The rear end of a servo motor, carrying bearing, brake and encoder. Depths run rearward from its joint with the frame.
- Frame: 129 mm square with hollowed corners; bore 117.96 mm; M5 screws at (-35, 57) and every 90°.
- Rear bearing: 47 mm outside, from -3 to 11 mm, 184 N radial. It must slide as the shaft grows, pushed by a wave washer 2.2 mm high, and not creep round.
- Brake magnet: 106 mm outside, 56 mm bore, 22.5 mm long, back face at 11 mm; three M4 screws on a 95 mm circle, the first at 90°, reach in 7 mm. Two 1.2 mm leads come out of its back at 180°, by a 10 mm hole on a 71 mm circle.
- Encoder: flange seat at 24 mm, pilot 36 mm, three M3 screws on a 48 mm circle, the first at 30°.
- Encoder cover: rim at 22 mm, bore 76 mm, four M4 screws on a 92 mm circle, the first at 45°.
- Hosed down. 10,000 a year.

Every neighbour here is centred on one axis, so one A380 casting, turned from both sides, can locate them all. The bearing lies inside the brake's bore. I give it a boss 55.9 mm across, which leaves 4.4 mm of wall round the seat and centres the magnet as well.

An O-ring in the middle of the seat holds the outer ring against creeping but lets it slide. The seat runs on to 13.2 mm for the wave washer.

Round the brake is a drum of 108 mm bore with a 4 mm back wall, which takes the brake's screws. Behind it a turret of 75.96 mm enters the cover, and an inner ring carries the encoder. Bosses and webs stand only where screws need depth. The spigot, 117.93 mm, has 0.03 mm of play in the frame. Spigot and turret have O-ring grooves, and a 6 mm hole lets the brake leads through to the encoder's side.

CAD program (FreeCAD, mm):

```python
"""Rear housing. Die casting; carries the brake, the rear bearing and the encoder. z = 0 is the joint with the frame; sizes named ..._Z count from the motor's mounting face, 133 in front of it."""

import math
import FreeCAD as App
import Part
from FreeCAD import Vector

SLIP = 0.04  # comes off a spigot's diameter
FRAME_SLIP = 0.03  # play of the spigot in the frame, once that is shrunk on the stator
FRAME_CLOSES = 0.04
REAR_SLIP = FRAME_SLIP + FRAME_CLOSES
LEAD_IN = 0.5
DRAFT = 1.5
CORE_DRAFT = 3
PITCH = {2.5: 0.45, 3: 0.5, 4: 0.7, 5: 0.8}
CLEARANCE = {2.5: 2.9, 3: 3.4, 4: 4.5, 5: 5.5}
GROOVE_W = 2
GROOVE_DEPTH = 1.2
GROOVE_LAND = 1.3
FLANGE = 130
TIE_AT = (-35, 57)
SPIGOT_L, WALL = 5, 4
RIB_T = 3
REAR_BEARING, REAR_BEARING_Z = (20, 47, 14, 28.6), 130
SEAT_GROOVE_Z = REAR_BEARING_Z + (REAR_BEARING[2] - GROOVE_W) / 2  # its O-ring keeps the sliding outer ring from creeping
WAVE_H = 2.2
FRAME, FRAME_END_Z, SCOOP, SCOOP_R, FRAME_R = 129, 133, 41.5, 13, 4
FRAME_REAR_BORE = 118  # as bored; shrinking the frame on the stator closes it by FRAME_CLOSES
BRAKE_BORE = 56
BRAKE_SEAT_Z = 144
BRAKE_PCD = 95
LEAD_TURN = 180
LEAD_WAY_PCD = 62.4
LEAD_WAY_D = 6
BRAKE_MOUNT_TURN = 90
BRAKE_THREAD = 8.1
REAR_T, REAR_EDGE_R = 6, 1.5
DRUM_D, DRUM_BORE, BOSS_Z, BOSS_PLAY, SCREW_BOSS_D = 116, 108, 129, 0.1, 9
COVER_Z, COVER_BORE, COVER_SCREW_PCD, COVER_THREAD, TURRET_WALL = 155, 76, 92, 7.5, 3
ENCODER_Z, ENCODER_PILOT, ENCODER_PCD, ENCODER_THREAD, ENCODER_BOSS_D = 157, 36, 48, 6.5, 7.5
X_AXIS, Z_AXIS = Vector(1, 0, 0), Vector(0, 0, 1)


def polar(d, turn):
    """The point on a circle of diameter d."""
    return d / 2 * math.cos(math.radians(turn)), d / 2 * math.sin(math.radians(turn))


def ring_of(d, count, turn=0):
    return [polar(d, turn + 360 * k / count) for k in range(count)]


def lean(height, angle=DRAFT):
    """What a drafted wall loses over its height."""
    return height * math.tan(math.radians(angle))


TIE_HOLES = [(TIE_AT[0], TIE_AT[1]), (-TIE_AT[1], TIE_AT[0]), (-TIE_AT[0], -TIE_AT[1]), (TIE_AT[1], -TIE_AT[0])]
BRAKE_HOLES = ring_of(BRAKE_PCD, 3, BRAKE_MOUNT_TURN)
COVER_HOLES = ring_of(COVER_SCREW_PCD, 4, 45)
ENCODER_HOLES = ring_of(ENCODER_PCD, 3, 30)


def outline(points, z=0):
    """A closed wire through points at height z; a third number rounds that corner."""
    corners = [Vector(p[0], p[1], z) for p in points]
    count = len(points)
    runs = []
    for k, point in enumerate(points):
        corner = corners[k]
        if len(point) == 2:
            runs.append([corner])
            continue
        radius = point[2]
        before = (corners[k - 1] - corner).normalize()
        after = (corners[(k + 1) % count] - corner).normalize()
        half = before.getAngle(after) / 2
        reach = radius / math.tan(half)
        middle = (before + after).normalize() * (radius / math.sin(half) - radius)
        runs.append([corner + before * reach, corner + middle, corner + after * reach])
    edges = []
    for k, run in enumerate(runs):
        if len(run) == 3:
            edges.append(Part.Arc(*run).toShape())
        edges.append(Part.LineSegment(run[-1], runs[(k + 1) % count][0]).toShape())
    return Part.Wire(edges)


def revolved(points):
    """Half a section as (radius, z), revolved about z."""
    face = Part.Face(outline(points)).rotated(Vector(), X_AXIS, 90)
    return face.revolve(Vector(), Z_AXIS, 360)


def o_ring_groove(d, z):
    """The groove from z rearward in a spigot of diameter d."""
    floor = d / 2 - GROOVE_DEPTH
    return revolved([(floor, z), (d / 2, z), (d / 2, z + GROOVE_W), (floor, z + GROOVE_W)])


def drilled_depth(d, thread):
    """How deep a blind tapped hole is drilled."""
    return thread + 2 * PITCH[d]


def tapped(d, thread):
    """A blind tapped hole from z = 0 downward."""
    core, deep = (d - PITCH[d]) / 2, drilled_depth(d, thread)
    return revolved([(0, 0), (d / 2, 0), (d / 2, -thread), (core, -thread), (core, -deep), (0, -deep - lean(core, 20))])


def frame_points(width, inset=0):
    """The square with hollowed corners, which leave room for the mounting bolts; inset moves its whole edge inward."""
    half, scoop = width / 2 - inset, SCOOP + (width - FRAME) / 2 - inset
    quarter = [(half, scoop, FRAME_R - inset), (scoop, scoop, SCOOP_R + inset), (scoop, half, FRAME_R - inset)]
    return [(c * x - s * y, s * x + c * y, r) for c, s in ((1, 0), (0, 1), (-1, 0), (0, -1)) for x, y, r in quarter]


def web(pcd, turn, z, height):
    """A drafted web at an angle, from z upward."""
    wires = []
    for rise in (0, height):
        inset = lean(rise, CORE_DRAFT)
        x, y = (2 * RIB_T + 1) / 2 - inset, (RIB_T + 2) / 2 - inset
        wires.append(outline([(pcd / 2 - x, -y), (pcd / 2 + x, -y), (pcd / 2 + x, y), (pcd / 2 - x, y)], z + rise))
    return Part.makeLoft(wires, True, True).rotated(Vector(), Z_AXIS, turn)


spigot, boss, seat = (FRAME_REAR_BORE - REAR_SLIP) / 2, (BRAKE_BORE - BOSS_PLAY) / 2, REAR_BEARING[1] / 2
turret, pilot = (COVER_BORE - SLIP) / 2, ENCODER_PILOT / 2
nose, floor, ledge, land, end = (z - FRAME_END_Z for z in (BOSS_Z, BRAKE_SEAT_Z, REAR_BEARING_Z + REAR_BEARING[2] + WAVE_H, COVER_Z, ENCODER_Z))
back, roof, crest, groove = floor + WALL, ledge + 3, land + SPIGOT_L, SEAT_GROOVE_Z - FRAME_END_Z

flange = Part.makeLoft([outline(frame_points(FLANGE)), outline(frame_points(FLANGE, lean(REAR_T)), REAR_T)], True, True)
flange = flange.makeFillet(REAR_EDGE_R, [e for e in flange.Edges if e.CenterOfMass.z > REAR_T - 0.01])
flange = flange.cut(Part.makeCylinder(DRUM_BORE / 2 + 2, REAR_T))
drum = revolved([
    (spigot, 0), (spigot, LEAD_IN - SPIGOT_L), (spigot - LEAD_IN, -SPIGOT_L),
    (DRUM_BORE / 2 + lean(SPIGOT_L + floor, CORE_DRAFT), -SPIGOT_L), (DRUM_BORE / 2, floor),
    (boss, floor), (boss, nose + LEAD_IN), (boss - LEAD_IN, nose), (seat + LEAD_IN, nose), (seat, nose + LEAD_IN),
    (seat, ledge), (pilot, ledge), (pilot, end - LEAD_IN), (pilot + LEAD_IN, end),
    (pilot + 3, end), (pilot + 3 + lean(end - roof, CORE_DRAFT), roof, 1),
    (turret - TURRET_WALL - lean(crest - roof, CORE_DRAFT), roof, 1), (turret - TURRET_WALL, crest),
    (turret - LEAD_IN, crest), (turret, crest - LEAD_IN), (turret, land), (turret + 2, land),
    (turret + 2 + lean(land - back, CORE_DRAFT), back, 1.5), (DRUM_D / 2 - lean(WALL, CORE_DRAFT), back, 2),
    (DRUM_D / 2, REAR_T), (DRUM_D / 2, 0)])
housing = flange.fuse(drum).removeSplitter()

added = []
for holes, d, foot, top in ((COVER_HOLES, SCREW_BOSS_D, back, land), (BRAKE_HOLES, SCREW_BOSS_D, back, land), (ENCODER_HOLES, ENCODER_BOSS_D, roof, end)):
    for x, y in holes:  # screw bosses
        height = top - foot + 2
        added.append(Part.makeCone(d / 2 + lean(height, CORE_DRAFT), d / 2, height, Vector(x, y, foot - 2)))
# webs from the bosses to the cover's seat
for count, start in ((4, 45), (3, BRAKE_MOUNT_TURN)):
    for k in range(count):
        added.append(web(COVER_SCREW_PCD - 2 * WALL, start + 360 * k / count, back - 1, land - back + 1))
housing = housing.multiFuse(added).removeSplitter()

cuts = [
    o_ring_groove(FRAME_REAR_BORE, -GROOVE_LAND - GROOVE_W),
    o_ring_groove(COVER_BORE, land + GROOVE_LAND),
    o_ring_groove(2 * (seat + GROOVE_DEPTH), groove),
]
for x, y in TIE_HOLES:
    cuts.append(Part.makeCylinder(CLEARANCE[5] / 2, REAR_T + 2, Vector(x, y, -1)))
cuts.append(Part.makeCylinder(LEAD_WAY_D / 2, roof - floor + 1, Vector(*polar(LEAD_WAY_PCD, LEAD_TURN), floor)))
for x, y in BRAKE_HOLES:
    cuts.append(tapped(4, BRAKE_THREAD).rotated(Vector(), X_AXIS, 180).translated(Vector(x, y, floor)))
for x, y in COVER_HOLES:
    cuts.append(tapped(4, COVER_THREAD).translated(Vector(x, y, land)))
for x, y in ENCODER_HOLES:
    cuts.append(tapped(3, ENCODER_THREAD).translated(Vector(x, y, end)))
for tool in cuts:
    housing = housing.cut(tool)

result = housing.removeSplitter()
Part.show(result)
```
